At the back of a robot's base, a steel connector housing has an opening 200 mm wide and 70 mm high, through which a fitter reaches the cables; this part closes it. From the opening's centre, the 5 mm wall has four M5 threads at x = ±116 and at 42 mm above and 38 mm below. The next plate begins 52 mm below the centre and the housing's roof 55 mm above it. Scale and dust fall on it in a forge, and it is taken off now and then for service. Yearly need: 300.

Nothing loads this cover, so a flat laser-cut plate is enough. It measures 262 x 104 mm, which overlaps the opening by 31 mm at the sides and by at least 15 mm above and below. That keeps falling scale out without a seal, and leaves 2 mm to the plate below and 1 mm to the roof.

The sheet is 4 mm S235, painted. With an M5 x 10 screw, 6 mm remain behind it, so the thread fills the whole 5 mm wall. The four holes are 5.5 mm, which leaves the M5 screws some play. Corners are rounded to 4 mm for the fitter's hands.

CAD program (OpenSCAD, mm):

```openscad
/*
Housing cover, drawn where it sits on the robot.

The origin is on the base's turning axis at its underside, with z up and the rear toward -y.
The opening's centre, on the wall's outer face, is at (0, -385, 267); the plate's middle is 2 mm higher.
*/

$fn = 96;

eps = 1;
CLEAR = 5.5;  // M5 screws

HOUSING_REAR = -385;
COVER_Z = 269;
PANEL_T = 4;
COVER_SCREWS = [232, 80];
HOUSING_COVER = [262, 104];
CORNER_R = 4;

module corners(w, h) {
    for (i = [-1, 1], j = [-1, 1])
        translate([i * w / 2, j * h / 2])
            children();
}

module panel_face() {
    difference() {
        offset(r = CORNER_R)
            offset(delta = -CORNER_R)
                square(HOUSING_COVER, center = true);
        corners(COVER_SCREWS[0], COVER_SCREWS[1])
            circle(d = CLEAR);
    }
}

translate([0, HOUSING_REAR, COVER_Z])
    rotate([90, 0, 0])
        linear_extrude(PANEL_T)
            panel_face();
```
